The removable tail of our survey aircraft is a cone in two halves; this is the right one, from y 923 to 1248 (y aft, z up, x out from the centreline). In front it is 51 wide and runs from z 46 to 148.

It joins:
- a plastic fitting at y 923, with a lug 5 long, 20 high and 2 thick in the flank at z 98;
- a tail tube, 13.9 mm, on the centreline at z 90, ending at y 1023, with a plate 66 x 34 on it whose rear face is at y 1017;
- the fin above, let in 6, with two tongues that go on down, to z 120 from y 978 to 1002 and to z 108 from y 1091 to 1132, and the rudder servo's lead between them at y 1059; and a skid below, let in 3;
- the tailplane's fitting at x 34, with an 8 mm sleeve at y 1147, z 94, and a servo 27.4 x 13 from y 1174, whose two screw bosses reach in to x 30.5 and span y 1168.6 to 1206.8; a latch hook 11 wide comes in to x 31.7 at y 1110, z 99;
- the left half's pegs, 10 x 3.6 and standing out 4, at y 938, z 141 and y 1228, z 95.

A 60 N knock on the tail's end puts 206 N on the plate. Keep it light. 2,000 a year.

Weight this far aft costs battery position, so I want a thin shell that is thick only where something is glued. Bead foam fused in a shut mould gives that in one piece, with its seats formed.

The wall is 5 mm. A ring 8 mm wide and 9 mm long in front is the land for the plastic fitting. A bulkhead 5 mm thick stands just behind the plate on the tail tube. Less its openings the plate has nearly 1,600 mm² to glue, so 206 N shears it at about 0.13 MPa. A small stop behind the tube sets its depth.

Under the fin there is a roof, and over the skid a flat floor, so both seats keep 5 mm of foam behind them, save where the fin's two tongues and the rudder servo's lead go through the roof. A stub grows out to x 34 for the tailplane's fitting, with the sleeve's hole, a pocket for the latch hook and a window from y 1167.5 to 1208, longer than the servo so that its screw bosses and its lead have room. The peg sockets are 0.1 mm larger all round and half a millimetre deeper.

CAD program (FreeCAD, mm):

```python
"""Right cone shell. It is built as a left half and mirrored at the end, so it lies at negative x: what the brief puts at x 34 is at -34 here."""

import math
import FreeCAD as App
import Part
from FreeCAD import Vector

DRAFT = 1.0
SHEET = 1
EDGE = 3.0  # trailing edges of foam
LENGTH, NOSE_JOINT, NOSE_Z = 1248, 38, 86
TAIL_FRONT = 905
TAIL_REAR = 923
BODY = [
    (NOSE_JOINT, 36, 50, 122, NOSE_Z, 2.0, 2.0),
    (60, 49, 42, 134, 87, 2.15, 2.2),
    (100, 65, 33, 150, 88, 2.4, 2.6),
    (142, 76, 26, 160, 88, 2.5, 2.9),
    (190, 85, 22, 167, 88, 2.6, 3.2),
    (240, 91, 20, 172, 88, 2.7, 3.4),
    (320, 95, 19, 175, 90, 2.8, 3.6),
    (420, 96, 19, 175, 92, 3.0, 3.7),
    (520, 90, 19, 172, 95, 3.2, 3.7),
    (590, 84, 20, 169, 97, 3.2, 3.6),
    (680, 76, 27, 164, 98, 3.2, 3.4),
    (766, 67, 34, 158, 98, 3.1, 3.2),
    (TAIL_FRONT, 53, 45, 149, 98, 3.0, 3.0),
    (1040, 40, 56, 139, 97, 2.8, 2.8),
    (1188, 26, 69, 128, 96, 2.6, 2.6),
    (1225, 21, 74, 122, 95, 2.4, 2.4),
    (1242, 13, 81, 110, 95, 2.2, 2.2),
    (LENGTH, 3, 91, 98, 94.5, 2.0, 2.0),
]
EVEN = [(share, half, -half) for share, half in [(0, 0), (0.004, 0.09), (0.0125, 0.158), (0.025, 0.218), (0.05, 0.296), (0.1, 0.39), (0.15, 0.445), (0.2, 0.478),
                                                 (0.3, 0.5), (0.4, 0.484), (0.5, 0.445), (0.6, 0.39), (0.7, 0.318), (0.8, 0.228), (0.9, 0.122), (1, 0)]]
FULL = EVEN[:9] + [(share, half, -half) for share, half in [(0.4, 0.498), (0.5, 0.49), (0.6, 0.475), (0.7, 0.45), (0.8, 0.405), (0.9, 0.28), (1, 0)]]  # round the elevator servos
TAIL_Z = 94
CONE_SEAT = 34
STAB_ROOT = 62
STAB_TRAILING = 1240
STAB = [(STAB_ROOT, 1045, STAB_TRAILING, 21), (290, 1082, 1238, 17)]
FIN_FOOT = [(100, 940, 1209, 31), (135, 950, 1208, 30), (148, 963, 1207, 29), (163, 979, 1205, 27.5), (182, 990, 1203, 27)]
FIN = [FIN_FOOT[-1], (362, 1036, 1188, 20)]
FIN_FLARE = [(-14, 952, 1211, 37), (0, 952, 1211, 37), (12, 973, 1204, 26)]  # the foot spreads onto the cone; its stations are heights above the cone's back
RIB = 5
TAIL_SKIN = 5
JOINT_RING = (8, 9)
CONE_ROOM_END, CONE_FLOOR, FIN_DEEP, SKID_DEEP = 1218, (1100, 1222), 6, 3  # fin and tail support are let so far into the cone
TAIL_TUBE = (13.9, 12, 200)
STAB_SLEEVE = (8, 6, 97.4)
TUBE_Z = 90
TUBE_START = 823
STAB_SPAR_Y = 1147
CONE_DOUBLER, CONE_BULKHEAD = (66, 34), 1017  # plywood round the tail tube's end, and the face that it is glued to
CONE_PEGS = [(938, 141), (1228, 95)]
TAIL_LATCH = (50.5, 98)
STAB_LATCH_Y = 1110
HOOK_SCREW = 9.5
HOOK_HEAD = 11
TAIL_LUG = (5, 20, 2)
ELEVATOR_Y = 1195
RUDDER_Y = 1154
RUDDER_FOOT = 135
RUDDER_HORN = 77
FIN_FACE = 13
HORN_HIGH, HORN_POST, HORN_PLATE = 12, 14, (6, 22, 16)
ARM_RADIUS, LINK = 17, 94
SERVO = (27.4, 13, 26, 6.4)
HOLDER_DEEP = 16.5
LEAD_NOTCH = 10

X, Y, Z = Vector(1, 0, 0), Vector(0, 1, 0), Vector(0, 0, 1)


def bisect(values, at):
    """How many of the rising values are not above a given one."""
    return sum(value <= at for value in values)


def running(lengths):
    """Running totals, from zero."""
    totals = [0]
    for length in lengths:
        totals.append(totals[-1] + length)
    return totals


def between(rows, at):
    """The row at a station, on curves that pass through the given rows and never overshoot them."""
    steps = [b[0] - a[0] for a, b in zip(rows, rows[1:])]
    rates = [[(v - u) / h for u, v in zip(a, b)] for a, b, h in zip(rows, rows[1:], steps)]
    slopes = [rates[0], *([2 * p * q / (p + q) if p * q > 0 else 0 for p, q in zip(a, b)] for a, b in zip(rates, rates[1:])), rates[-1]]
    k = min(max(bisect([row[0] for row in rows], at) - 1, 0), len(steps) - 1)
    t, h = (at - rows[k][0]) / steps[k], steps[k]
    return tuple((1 + 2 * t) * (1 - t) ** 2 * a + t * (1 - t) ** 2 * h * p + t * t * (3 - 2 * t) * b + t * t * (t - 1) * h * q
                 for a, b, p, q in zip(rows[k], rows[k + 1], slopes[k], slopes[k + 1]))


def spread(rows, count, start=None, end=None):
    """So many rows at even steps along the skin, since a loft through uneven sections bulges."""
    start, end = start or rows[0][0], end or rows[-1][0]
    fine = [between(rows, start + (end - start) * k / 600) for k in range(601)]
    run = running(math.hypot(b[0] - a[0], max(abs(v - u) for u, v in zip(a[1:4], b[1:4]))) for a, b in zip(fine, fine[1:]))
    return [fine[0], *(fine[bisect(run, run[-1] * k / (count - 1))] for k in range(1, count - 1)), fine[-1]]


def lean(depth, angle=DRAFT):
    return abs(depth) * math.tan(math.radians(angle))


def loft(wires, ruled=False):
    return Part.makeLoft(wires, True, ruled, False, 8)


def clamped_spline(points, start, end):
    """A cubic spline through points at unit parameter steps, with given derivatives at its ends."""
    last = len(points) - 1
    loads = [(points[1] - points[0] - start) * 6,
             *((a - b * 2 + c) * 6 for a, b, c in zip(points, points[1:], points[2:])),
             (end - points[-1] + points[-2]) * 6]
    diagonal = [2.0] + [4.0] * (last - 1) + [2.0]
    for k in range(1, last + 1):
        loads[k] = loads[k] - loads[k - 1] * (1 / diagonal[k - 1])
        diagonal[k] -= 1 / diagonal[k - 1]
    seconds = [loads[k] * (1 / diagonal[k]) for k in range(last + 1)]
    for k in range(last - 1, -1, -1):
        seconds[k] = (loads[k] - seconds[k + 1]) * (1 / diagonal[k])
    poles = [points[0], points[0] + start * (1 / 3),
             *(points[k] - seconds[k] * (1 / 6) for k in range(1, last)),
             points[-1] - end * (1 / 3), points[-1]]
    curve = Part.BSplineCurve()
    curve.buildFromPolesMultsKnots(poles, [4] + [1] * (last - 1) + [4], [float(k) for k in range(last + 1)], False, 3)
    return curve


def body_wire(row, inset=0.0, draft=1.2):
    """A section of the body. Both halves lean in from the centre seam, which is their parting."""
    y, half, belly, back, widest, above, below = row
    half, belly, back = half - inset, belly + inset, back - inset
    fine = []
    for k in range(401):
        across, up = math.sin(k * math.pi / 400), math.cos(k * math.pi / 400)
        power, high = (above, back - widest) if up > 0 else (below, widest - belly)
        x = half * abs(across) ** (2 / power) if 0 < k < 400 else 0
        fine.append(Vector(x, y, widest + (high - lean(x, draft)) * math.copysign(abs(up) ** (2 / power), up)))
    run = running((b - a).Length for a, b in zip(fine, fine[1:]))
    points = [fine[0]]
    for k in range(1, 14):
        s = run[-1] * k / 14
        i = bisect(run, s) - 1
        points.append(fine[i] + (fine[i + 1] - fine[i]) * ((s - run[i]) / (run[i + 1] - run[i])))
    points.append(fine[-1])
    ways = [Vector(way, 0, -lean(1, draft)).normalize() * (run[-1] / 14) for way in (1, -1)]
    left = clamped_spline(points, *ways).toShape()
    return Part.Wire([left, left.mirror(Vector(0, 0, 0), X)])


def foil(leading, trailing, thick, table=EVEN, base=0.0):
    """Points of an aerofoil, from the trailing edge over the top, round the nose and back."""
    def point(share, ordinate, face):
        blunt = EDGE * max(share - 0.3, 0) / 0.7 * face / 2
        return leading + (trailing - leading) * share, base + thick * ordinate + blunt
    return [point(s, upper, 1) for s, upper, _ in table[::-1]] + [point(s, lower, -1) for s, _, lower in table[1:]]


def foil_steps():
    return [-math.sqrt(row[0]) for row in EVEN[::-1]] + [math.sqrt(row[0]) for row in EVEN[1:]]


def foil_wire(plane, points):
    spots = [plane.multVec(Vector(u, v, 0)) for u, v in points]
    curve = Part.BSplineCurve()
    curve.interpolate(Points=spots, Parameters=foil_steps())
    return Part.Wire([curve.toShape(), Part.LineSegment(spots[-1], spots[0]).toShape()])


def normals(points):
    ways = [Vector(b[1] - a[1], a[0] - b[0], 0).normalize() for a, b in zip([points[0], *points], [*points[1:], points[-1]])]
    return [(way.x, way.y) for way in ways]


def foil_thickness(row, y, table=EVEN):
    leading, trailing, thick = row
    share = (y - leading) / (trailing - leading)
    _, upper, lower = between(table, share)
    return thick * (upper - lower) + EDGE * max(share - 0.3, 0) / 0.7


def blend(first, last, station):
    share = (station - first[0]) / (last[0] - first[0])
    return tuple(a + (b - a) * share for a, b in zip(first, last))


def oblong(u0, u1, v0, v1, radius=0):
    return [(u0, v0, radius), (u1, v0, radius), (u1, v1, radius), (u0, v1, radius)]


def centred(size, radius=0, middle=(0, 0)):
    return oblong(middle[0] - size[0] / 2, middle[0] + size[0] / 2, middle[1] - size[1] / 2, middle[1] + size[1] / 2, radius)


def outline(plane, corners, inset=0.0, height=0.0):
    """A closed wire through corners (u, v, radius), listed anticlockwise, drawn in by inset, at a height over the plane."""
    points, bends = [Vector(u, v, 0) for u, v, _ in corners], []
    for before, point, after, (_, _, radius) in zip([points[-1], *points], points, [*points[1:], points[0]], corners):
        come, go = (point - before).normalize(), (after - point).normalize()
        turn = math.atan2(come.cross(go).z, come.dot(go))
        inward = Vector(-come.y - go.y, come.x + go.x, 0).normalize()
        corner = point + inward * (inset / math.cos(turn / 2))
        radius = max(radius - math.copysign(1, turn) * inset, 0.2) if radius else 0
        back, rise = radius * abs(math.tan(turn / 2)), math.copysign(radius * (1 / math.cos(turn / 2) - 1), turn)
        bends.append((corner - come * back, corner + inward * rise, corner + go * back, radius))
    edges = []
    for (start, middle, end, radius), following in zip(bends, [*bends[1:], bends[0]]):
        if radius:
            edges.append(Part.Arc(start, middle, end).toShape())
        edges.append(Part.LineSegment(end, following[0]).toShape())
    wire = Part.Wire(edges)
    wire.Placement = plane * App.Placement(Vector(0, 0, height), App.Rotation())
    return wire


def drafted(plane, corners, depth, draft=DRAFT, inset=0.0):
    """A prism that stands on a plane and narrows by its draft."""
    if not draft:
        return Part.Face(outline(plane, corners, inset)).extrude(plane.Rotation.multVec(Z) * depth)
    return loft([outline(plane, corners, inset), outline(plane, corners, inset + math.copysign(lean(depth, draft), draft), depth)], True)


def parted(plane, corners, depth, draft=DRAFT, inset=0.0):
    """A prism that narrows both ways from its parting plane."""
    ends = inset + lean(depth, draft)
    return loft([outline(plane, corners, ends, -depth), outline(plane, corners, inset), outline(plane, corners, ends, depth)], True)


def pin(start, way, diameter, length):
    return Part.makeCylinder(diameter / 2, length, Vector(*start), way)


def side_plane(x=0.0):
    """Sketches on it are drawn in y and z."""
    return App.Placement(Vector(x, 0, 0), App.Rotation(Vector(1, 1, 1), 120))


def cross_plane(y):
    """Sketches on it are drawn in x and z; its normal points forward."""
    return App.Placement(Vector(0, y, 0), App.Rotation(X, 90))


def body_skin(start, end, count, inset=0.0):
    return loft([body_wire(row, inset) for row in spread(BODY, count, start, end)])


def fin_wire(row):
    return foil_wire(App.Placement(Vector(0, 0, row[0]), App.Rotation(Z, 90)), foil(*row[1:]))


def fin_foot():
    front, rear = (Vector(0, y, between(BODY, y)[3]) for y in FIN_FLARE[0][1:3])
    slope = math.degrees(math.atan2(rear.z - front.z, rear.y - front.y))
    turned = App.Rotation(X, slope) * App.Rotation(Z, 90)
    flare = loft([foil_wire(App.Placement(front + Z * row[0], turned), foil(row[1] - front.y, row[2] - front.y, row[3])) for row in FIN_FLARE], True)
    return loft([fin_wire(row) for row in spread(FIN_FOOT, 20)]).fuse(flare)


def seat_foil():
    return foil(STAB[0][1] - 4, STAB_TRAILING, 24, FULL, TAIL_Z)


def cone_skin():
    """The left half of the tail cone, with a stub that ends in the tailplane's seat."""
    points = seat_foil()
    grown = lambda by: [(y + by * min(ny, 0), z + by * nz) for (y, z), (ny, nz) in zip(points, normals(points))]
    stub = loft([foil_wire(side_plane(x), grown(by)) for x, by in ((4, 7), (14, 4), (24, 1.8), (CONE_SEAT, 0.8))])
    recess = loft([foil_wire(side_plane(x), grown(by)) for x, by in ((CONE_SEAT, 0.1), (CONE_SEAT + 15, 0.4))])
    skin = body_skin(TAIL_REAR, LENGTH, 26).fuse(stub).cut(recess)
    return skin.common(Part.makeBox(100, 400, 200, Vector(0, 900, 0)))


def rudder_servo_y():
    """Where the middle of the rudder servo's holder lies, from the reach of its rod and horn."""
    row = blend(*FIN, RUDDER_FOOT + RUDDER_HORN)[1:]
    front, middle, rear = (foil_thickness(row, RUDDER_Y + y) for y in (HORN_PLATE[0], HORN_POST, HORN_PLATE[1]))
    slope = (front - rear) / 2 / (HORN_PLATE[1] - HORN_PLATE[0])
    skin, wedge = middle / 2 + slope * HORN_POST, math.atan(slope)
    sunk = SHEET + HOLDER_DEEP - SERVO[1] / 2
    rise = FIN_FACE - sunk + ARM_RADIUS - (skin + HORN_HIGH * math.cos(wedge))
    shaft = RUDDER_Y + HORN_HIGH * math.sin(wedge) - math.sqrt(LINK ** 2 - rise ** 2)
    return shaft + SERVO[0] / 2 - SERVO[3]


def joint_ring(start, end):
    """The opening in the ring that a tail fitting is glued to."""
    return body_skin(start - 1, end + 1, 2, JOINT_RING[0])


def latch_pocket(deep=6):
    y, z = STAB_LATCH_Y, TAIL_Z + HOOK_SCREW
    return drafted(side_plane(CONE_SEAT + 1), oblong(y - HOOK_HEAD / 2 - 1, y + HOOK_HEAD / 2 + 1, z - 8, z - 3, 1), -deep)


def peg_sockets(spots):
    return [drafted(side_plane(-1), centred((10, 3.6), 1.2, spot), 5.5, 2, -0.1) for spot in spots]


def fin_root(grow=0.0):
    """The fin's side view down to its seat in the cone, with two tongues."""
    seat = lambda y: (y, between(BODY, y)[3] - FIN_DEEP, 0)
    corners = [seat(930), seat(975), (978, 120, 2), (1002, 120, 2), seat(1005), seat(1088), (1091, 108, 2), (1132, 108, 2), seat(1135), (1215, 118, 0), (1215, 420, 0), (930, 420, 0)]
    return parted(side_plane(), corners, 20, DRAFT, -grow)


def skid_outline():
    belly = lambda y, rise: (y, between(BODY, y)[2] + rise)
    return [(*belly(1105, SKID_DEEP), 0), (*belly(1105, -1), 0), (*belly(1190, -7), 40), (*belly(1222, -8), 4), (*belly(1224, SKID_DEEP), 0)]


def fin_socket(grow=0.05):
    return fin_foot().common(fin_root(grow))


def tail_lug(grow=0.0):
    """The room of the left lug that locates the rear tail fitting on the cone."""
    long, high, thick = TAIL_LUG
    return drafted(cross_plane(TAIL_REAR - 0.5), centred((10, high), 0, (between(BODY, TAIL_REAR)[1] - thick + 5, TAIL_LATCH[1])), -long - 0.5 - grow, 2, -grow)


def cone_floor(y):
    """The height of the flat floor over the tail support."""
    return blend(*[(end, between(BODY, end)[2] + SKID_DEEP + TAIL_SKIN) for end in CONE_FLOOR], y)[1]


def cone_half():
    """A thin shell with a ring in front, a roof under the fin, a floor over the tail support, and a bulkhead for the doubler with a stop for the tube's end."""
    stand = lambda corners: drafted(side_plane(-1), corners, 60, -DRAFT / 2)
    roof = lambda y: (y, between(BODY, y)[3] - FIN_DEEP - TAIL_SKIN, 0)
    floor = lambda y: (y, cone_floor(y), 0)
    tube_end, wire_y = TUBE_START + TAIL_TUBE[2], rudder_servo_y() - LEAD_NOTCH
    front, rear = CONE_FLOOR
    keep = [stand([roof(TAIL_REAR), roof(rear), (rear, 160, 0), (TAIL_REAR, 160, 0)]), stand([(front, 40, 0), (rear, 40, 0), floor(rear), floor(front)]),
            stand(oblong(CONE_BULKHEAD + 0.2, CONE_BULKHEAD + RIB + 0.2, 40, TUBE_Z + CONE_DOUBLER[1] / 2)), stand(oblong(tube_end - 2, tube_end + RIB, TUBE_Z - RIB / 2, TUBE_Z + RIB / 2)),
            drafted(side_plane(CONE_SEAT - TAIL_SKIN), oblong(1035, 1125, TAIL_Z - 16, TAIL_Z + 16, 8), 20, -DRAFT / 2)]
    half = cone_skin()
    half = half.cut(body_skin(TAIL_REAR + JOINT_RING[1], CONE_ROOM_END, 14, TAIL_SKIN).cut(keep))
    half = half.cut(joint_ring(TAIL_REAR, TAIL_REAR + JOINT_RING[1]).cut(keep[0]))
    half = half.cut(fin_socket())
    half = half.cut([pin((0, TAIL_FRONT, TUBE_Z), Y, TAIL_TUBE[0], tube_end - TAIL_FRONT), tail_lug(0.05),
                     drafted(side_plane(-1), oblong(wire_y - 5, wire_y + 5, 116, 134), 9), drafted(side_plane(-1), skid_outline(), 3, 0, -0.05)])
    half = half.cut([pin((-1, STAB_SPAR_Y, TAIL_Z), X, STAB_SLEEVE[0], 40), latch_pocket(12),
                     drafted(side_plane(-1), oblong(ELEVATOR_Y - 27.5, ELEVATOR_Y + 13, TAIL_Z - 6.8, TAIL_Z + 6.8, 1), 40, 0)])
    return half


half = cone_half().cut(peg_sockets(CONE_PEGS)).removeSplitter()

result = half.mirror(Vector(0, 0, 0), X)
Part.show(result)
```
